At the two front corners of a cutting machine, housings cover a belt idler and carry an emergency stop. This part is the housing's skin: underside, sloping front and top.

Datum: x outward from the frame's end, y from the machine's middle, z from the floor.
- Inner wall, 8 thick, centred on y 930. Its edge runs along z 111.5 to x 173, slopes up to x 382 and returns along z 856, with a large nose radius of 108.
- An M4 thread in that wall's lower edge, at x 145.
- The outer side plate begins at y 1,070.
- The idler fills the space out to x 118.
- A 22 mm stop button (IEC 60947-5-1) with an 84 mm collar sits on top; its contacts are 36 square.
- People lean on it.

Build 600 a year, for left and right corners.

One strip of 1.5 mm DC01, laser cut, bent and powder coated, makes all three faces. It is 143 mm wide, from y 927 to the side plate, which is welded on. It laps most of the inner wall's edge, with at most 0.5 mm of air, or about 0.9 mm inside the lower bend, where the wall's corner is rounded to 4 mm, so no gap shows.

The nose has an outer radius of 110 mm, matching the wall. The bend leaves the top flat out to about x 240. The button sits at x 165: its collar ends at 207, still on the flat, and its contacts begin at 147, which is 29 mm past the idler.

The underside has an open notch at x 145, so the housing slides in under a screw that is already started in the wall. I cut the notch in both edges and put the button in the middle of the width. The same blank then serves left and right.

The part in CadQuery (millimetres):

```python
"""Front wrap; x and z from the brief's datum, y from the middle of the strip's width, which lies 998.5 from the machine's middle."""

import cadquery as cq

CLEAR = {3: 3.4, 4: 4.5, 5: 5.5, 6: 6.6, 8: 9, 10: 11, 12: 13.5, 14: 15.5}
BUTTON_HOLE = 22.5  # IEC 60947-5-1 panel hole
SKIN = 1.5
SIDE_TUBE = (100, 150, 5)
SIDE_Y = 980
SIDE_OUT = SIDE_Y + SIDE_TUBE[0] / 2
COVER_POST_TUBE = (40, 40, 3)
COVER_Y = SIDE_OUT + COVER_POST_TUBE[1]
HOUSING_Z, HOUSING_TOP_L, HOUSING_FOOT_L, HOUSING_R, HOUSING_IN = (110, 858), 385, 175, 110, 927
CHEEK_Y = 930
HOUSING_FOOT_SCREW = 145
STOP_X = 165
WIDTH = COVER_Y - HOUSING_IN


def housing_line(back):
    """The housing's closed side outline, with its back edge at that x."""
    return (
        cq.Workplane("XZ")
        .polyline([
            (back, HOUSING_Z[0]),
            (HOUSING_FOOT_L, HOUSING_Z[0]),
            (HOUSING_TOP_L, HOUSING_Z[1]),
            (back, HOUSING_Z[1]),
        ])
        .close()
    )


def rounded_block(outline, foot_r, top_r):
    """Extrudes the outline over the strip's width and rounds its two front corners."""
    return (
        outline.extrude(WIDTH / 2, both=True)
        .edges(cq.selectors.NearestToPointSelector((HOUSING_FOOT_L, 0, HOUSING_Z[0])))
        .fillet(foot_r)
        .edges(cq.selectors.NearestToPointSelector((HOUSING_TOP_L, 0, HOUSING_Z[1])))
        .fillet(top_r)
    )


outer = rounded_block(housing_line(0), 2 * SKIN, HOUSING_R)
# the inset brings the back edge of the inside to x = 0, which leaves the back open
inner = rounded_block(housing_line(-SKIN).offset2D(-SKIN, "intersection"), SKIN, HOUSING_R - SKIN)

# one slides under a screw in the cheek
notches = (
    cq.Workplane("XY", origin=(0, 0, HOUSING_Z[0] - SKIN))
    .pushPoints([(HOUSING_FOOT_SCREW, -WIDTH / 2), (HOUSING_FOOT_SCREW, WIDTH / 2)])
    .slot2D(2 * (CHEEK_Y - HOUSING_IN) + CLEAR[4], CLEAR[4], 90)
    .extrude(2 * SKIN)
)

button_hole = (
    cq.Workplane("XY", origin=(STOP_X, 0, HOUSING_Z[1]))
    .circle(BUTTON_HOLE / 2)
    .extrude(-2 * SKIN)
)

result = outer.cut(inner).cut(notches).cut(button_hole)
```
